The upper half of a toy tank's gun closes over a lower half in one piece with the turret's ABS base; a child may push down with 20 N, 49 mm ahead of the turret. From the joint and the turret's front edge, the lower half runs 51.3 mm forward and is 11.4 wide, 12.2 at the muzzle and 26.1 at the turret; 2 x 5 self-tapping screws rise 43.3 and 5.8 ahead from posts ending 1.4 below the joint; two clear bars, 9 apart and 1.9 wide, stand 1.6 above it from 10.8 to 47.1 ahead, and a lamp board 7.8 wide, its top 0.8 up, needs holding down and a way back into the turret for its two 0.7 mm wires, 2.8 either side of the middle. Behind the edge, three ribs a side, 1.3 wide at the top, at 5.4, 8.5 and 11.6 from the middle, end level with the joint for 23.3 mm; the light band leaves a gap 27.4 wide and 2.7 high to fill, and a trim block with a channel 6.3 wide and 0.65 deep sits 5.4 up. Yearly need: 100,000.

The push makes a moment of 20 x 49 = 980 N mm at the turret's edge, and the upper half is the side in tension. Both screws lie ahead of that edge and can't carry any pull across it, so two tails, each 7.6 x 1.7 mm, run 24 mm back over the ribs. Cemented there, they have 6 x 1.3 x 23.3 = 182 mm² of joint. Its strength is to be tested.

I mould it in ABS, which cements to the base, and part it at the joint so that every hollow opens downward. The roof is 1.7 mm thick along the middle of the barrel, beside its rib.

Bosses of 4.2 mm reach down to the screw posts. Two cross ribs stop 0.05 mm above the lamp board and keep it down. A tongue 26.2 mm wide and 2.65 high fills the light band's gap, and a 6 mm rib on top fits the trim block's channel.

The part in CadQuery (millimetres):

```python
"""Barrel, upper half. x runs back and z up; the turret's front edge is at x = 19.8 and the joint at z = 60."""

from math import atan2, hypot, radians, tan
import cadquery as cq

SIDES = (-1, 1)
WALL = 1.5
DRAFT = 1.0
CORE_DRAFT = 0.6
PILOT = 1.55
BAND_Z = (60, 62.7)
TURRET = [(19.8, 27.5, 10), (96, 34, 4), (108.5, 22, 4)]
MUZZLE_X = -31.5
BARREL_HALF = 5.7
BARREL_Z = 64.3
ROOT_X = 3.5
ROOT_Z = 65.4
ROOT_RIB = (3, 66)
BARREL_CHEEK = [(9.5, 6, 0), (14.5, 12.6, 1), (TURRET[0][0] - 0.3, 13.4, 0)]
STRIP_X, STRIP_Z = (-27.3, 9), (58.6, 61.6)
STRIP_Y = (4.5, 6.4)
BARREL_SCREW_X = (-23.5, 14)
LAMP_BOARD_THICK = 1
FLOOR_RIBS_Y, FLOOR_RIB_WIDE, TAIL_END, TAIL_THICK = (5.4, 8.5, 11.6), 1.4, 44, 1.7
BARREL_BOARD_Z = 59.8


def both(half):
    """The whole outline from its half at +v."""
    return half + [(u, -v, r) for u, v, r in reversed(half)]


def box(u0, u1, v0, v1, radius=0):
    return [(u0, v0, radius), (u1, v0, radius), (u1, v1, radius), (u0, v1, radius)]


def flip(corners, side):
    return [(u, side * v, r) for u, v, r in corners]


def sharp(points):
    return [(u, v, 0) for u, v in points]


def outline(corners, z, inset=0):
    """The wire at height z of an outline with rounded corners, drawn in by inset."""
    points = [cq.Vector(u, v, z) for u, v, _ in corners]
    if sum(a.cross(b).z for a, b in zip(points, points[1:] + points[:1])) < 0:
        return outline(corners[::-1], z, inset)
    bends = []
    for k, point in enumerate(points):
        come = (point - points[k - 1]).normalized()
        go = (points[(k + 1) % len(points)] - point).normalized()
        turn = atan2(come.cross(go).z, come.dot(go))
        tip = point + cq.Vector(-come.y - go.y, come.x + go.x, 0) * (inset / (1 + come.dot(go)))
        radius = corners[k][2] and max(corners[k][2] - (inset if turn > 0 else -inset), 0.3)
        reach = radius * tan(abs(turn) / 2)
        middle = tip + (go - come).normalized() * (hypot(radius, reach) - radius) if radius else None
        bends.append((tip - come * reach, middle, tip + go * reach))
    edges = []
    for (start, middle, end), following in zip(bends, bends[1:] + bends[:1]):
        if middle is not None:
            edges.append(cq.Edge.makeThreePointArc(start, middle, end))
        edges.append(cq.Edge.makeLine(end, following[0]))
    return cq.Wire.assembleEdges(edges)


def tiers(rows):
    """Lofts straight through rows of (outline, height, inset)."""
    return cq.Workplane(obj=cq.Solid.makeLoft([outline(*row) for row in rows], True))


def lean(z0, z1, draft=DRAFT):
    return abs(z1 - z0) * tan(radians(draft))


def pad(corners, z0, z1, draft=DRAFT):
    """Extrudes an outline from z0 to z1; it narrows toward z1 by the draft."""
    return tiers([(corners, z0, 0), (corners, z1, lean(z0, z1, draft))])


def bosses(places, d, z0, z1, draft=CORE_DRAFT):
    """Round bosses of diameter d at z0, which narrow toward z1 by the draft."""
    cone = cq.Solid.makeCone(
        d / 2, d / 2 - lean(z0, z1, draft), abs(z1 - z0), cq.Vector(0, 0, z0), cq.Vector(0, 0, z1 - z0)
    )
    return cq.Workplane("XY").pushPoints(places).eachpoint(lambda loc: cone.moved(loc))


def pilots(places, mouth, floor):
    """Cored holes for self-tapping screws."""
    return bosses(places, PILOT + 0.05, mouth, floor)


BARREL_END = TURRET[0][0] - 0.3
BARREL_SCREWS = [(x, 0) for x in BARREL_SCREW_X]
MUZZLE = box(MUZZLE_X, MUZZLE_X + 3.8, -BARREL_HALF - 0.4, BARREL_HALF + 0.4, 1.2)
BARREL_ROOM = box(MUZZLE_X + 4, TURRET[0][0] + 8, -STRIP_Y[0] + 0.1, STRIP_Y[0] - 0.1, 0.5)


def eased(corners, z0, z1, edge):
    """A drafted block whose far edges are bevelled."""
    near = z1 - edge * (1 if z1 > z0 else -1)
    return tiers([(corners, z0, 0), (corners, near, lean(z0, near)), (corners, z1, edge)])


def muzzle_mouth(z):
    """Half of the blind mouth, from the barrel's seam to z."""
    return pad(box(MUZZLE_X - 1, MUZZLE_X + 2.2, -3.8, 3.8, 0.5), BAND_Z[0], z, 2)


seam = BAND_Z[0]
barrel = (
    eased(box(MUZZLE_X + 1, -20, -BARREL_HALF + 0.15, BARREL_HALF - 0.15), seam, BARREL_Z - 0.3, 1)
    .union(eased(box(-20.5, BARREL_END - 1, -BARREL_HALF, BARREL_HALF, 0.4), seam, BARREL_Z, 1.1))
    .union(eased(MUZZLE, seam, BARREL_Z + 0.6, 0.85))
    .union(eased(box(ROOT_X, BARREL_END, -BARREL_HALF - 0.6, BARREL_HALF + 0.6, 0.4), seam, ROOT_Z, 0.8))
    .union(eased(both(BARREL_CHEEK), seam, BARREL_Z - 0.5, 0.4))
    .union(eased(box(-19, 0, -2.6, 2.6, 0.4), BARREL_Z - 1, ROOT_RIB[1] - 0.4, 0.4))
    .union(eased(box(-1, BARREL_END - 0.8, -ROOT_RIB[0], ROOT_RIB[0], 0.4), BARREL_Z - 1, ROOT_RIB[1], 0.3))
    .union(eased(box(-29.3, -21.3, -1.9, 1.9, 0.6), BARREL_Z - 1, ROOT_RIB[1] + 0.6, 0.5))
)

# The tongue that closes the band's gap, and two tails that take the pull of a load on the muzzle
tongue = box(BARREL_END - 1, TURRET[0][0] + 2, -BARREL_CHEEK[2][1] + 0.3, BARREL_CHEEK[2][1] - 0.3)
barrel = barrel.union(pad(tongue, seam, BAND_Z[1] - 0.05))
tail = box(TURRET[0][0], TAIL_END, FLOOR_RIBS_Y[0] - FLOOR_RIB_WIDE / 2, FLOOR_RIBS_Y[-1] + FLOOR_RIB_WIDE / 2, 0.6)
for side in SIDES:
    barrel = barrel.union(pad(flip(tail, side), seam, seam + TAIL_THICK))

room = box(BARREL_ROOM[0][0], BARREL_END - WALL, BARREL_ROOM[0][1], BARREL_ROOM[2][1], 0.5)
barrel = barrel.cut(pad(room, seam, BARREL_Z - 1.7))
barrel = barrel.cut(pad(box(BARREL_END - 3, TURRET[0][0] + 3, -4.2, 4.2), seam, seam + 1.65))
for side in SIDES:
    cheek_room = flip(sharp([(13, 7.2), (15.6, 11), (17.6, 11.3), (17.6, 7.2)]), side)
    barrel = barrel.cut(pad(cheek_room, seam, BARREL_Z - 2))
strip = cq.Workplane("XY", origin=(STRIP_X[0] - 0.1, -8, seam)).box(
    STRIP_X[1] - STRIP_X[0] + 0.2, 16, STRIP_Z[1] - seam, centered=False
)
barrel = (
    barrel.cut(strip)
    .cut(muzzle_mouth(BARREL_Z - 1))
    .union(bosses(BARREL_SCREWS, 4.2, BARREL_Z - 1.7, STRIP_Z[0]))
    .cut(pilots(BARREL_SCREWS, STRIP_Z[0], BARREL_Z - 1.15))
)
for x in (-17, 2):
    barrel = barrel.union(
        pad(box(x - 0.6, x + 0.6, -2, 2), BARREL_Z - 1.7, BARREL_BOARD_Z + LAMP_BOARD_THICK + 0.05, 3)
    )

result = barrel
```
